Design one block that will serve at either end of a lead screw. The screw moves a row of tools, and four blocks go into each machine, 80 a year.

- The screw's axis lies 35 mm above a flat base plate, which is 60 mm wide and 10 mm thick. A roof passes 48 mm above the axis.
- At the motor end: two angular contact bearings side by side, each 32 mm outside and 10 mm wide, clamped from one side by a cap. They take up to 600 N along the screw either way.
- At the other end: one bearing of the same size, which must be free to move 2 mm along the axis.
- The screw, 18 mm across, passes through the block beyond its bearings.
- The blocks are first set so that the screw turns freely. After that they must never shift, even when taken off for service.
- Clean, dry and indoors.

Both ends use 32 mm bearings, so one seat can serve both. It is 32.02 mm across and 19.8 mm deep. Two bearings are nominally 20 mm wide and stand 0.2 mm proud for the cap to clamp. Each may be 0.12 mm narrow, though, and such a pair would lie 0.04 mm below the face, unclamped. So each pair is measured in its seat, and one that stands less than 0.1 mm proud is packed out to 0.2 mm with shim rings behind its outer ring. A single one has room to float.

I mill the block from 6061 in two set-ups. It is 60 mm wide like its base, 60 mm high and 25 mm thick. Behind the seat a 26 mm bore leaves a shoulder: 600 N on its 273 mm² is only 2 MPa, and the 18 mm screw passes with 4 mm all round. The cap's M4 threads are 23 mm either side of the axis, with about 5 mm of metal to the seat.

Two M5 threads in the foot hold the block down. At 35 mm height 600 N tips it with 21 Nm; over half the 25 mm foot that is 840 N a screw.

Screws alone would let it shift, so two 6 mm dowel holes, 44 mm apart, are reamed together with the base once the screw runs freely.

The part in CadQuery (millimetres):

```python
"""Bearing block. Once the screw turns freely, each block is reamed together with the drive base and takes two dowels."""

import cadquery as cq

COARSE = {3: 0.5, 4: 0.7, 5: 0.8, 6: 1, 8: 1.25, 10: 1.5, 16: 2}
LEAD_IN = 0.5

TUBE = 60
SHOULDER_Z = 1235
BRIDGE_TOP = SHOULDER_Z + TUBE / 2
SCREW_Z = 1310
DRIVE_BASE = 10
AXIS_HEIGHT = SCREW_Z - BRIDGE_TOP - DRIVE_BASE
BLOCK = 25
BLOCK_FOOT_SCREW = 12
CAP_SCREW = 23
DOWEL = (6, 20)
DOWEL_X = 22
DOWEL_DEPTH = 15
BEARING = (12, 32, 10)  # 7201 and 6201
BEARING_SEAT = BEARING[1] + 0.02
NIP = 0.2
SEAT_DEPTH = 2 * BEARING[2] - NIP


def blind_taps(body, plane, x, m, depth):
    """Tapped to depth and drilled four pitches further."""
    places = body.copyWorkplane(plane).pushPoints([(-x, 0), (x, 0)])
    drilled = places.hole(round(m - COARSE[m] + 0.01, 1), depth + 4 * COARSE[m])
    return drilled.copyWorkplane(plane).pushPoints([(-x, 0), (x, 0)]).hole(m, depth)


face = cq.Workplane("XY")
foot = cq.Workplane("XZ", origin=(0, -AXIS_HEIGHT, -BLOCK / 2))

# A block that stands on the drive base, with the screw's axis along z.
housing = (
    cq.Workplane("XY", origin=(0, -AXIS_HEIGHT, -BLOCK))
    .box(TUBE, AXIS_HEIGHT + 25, BLOCK, centered=(True, False, False))
    .edges("|Z and >Y")
    .fillet(5)
)
housing = blind_taps(housing, foot, BLOCK_FOOT_SCREW, 5, 11)

# Bores with a lead-in chamfer.
housing = (
    housing.copyWorkplane(face)
    .pushPoints([(0, 0)])
    .cboreHole(26, BEARING_SEAT, SEAT_DEPTH)
    .faces(">Z")
    .edges(cq.selectors.RadiusNthSelector(-1))
    .chamfer(LEAD_IN)
)
housing = blind_taps(housing, face, CAP_SCREW, 4, 10)
housing = (
    housing.copyWorkplane(foot)
    .pushPoints([(-DOWEL_X, 0), (DOWEL_X, 0)])
    .hole(DOWEL[0], DOWEL_DEPTH)
)

result = housing
```
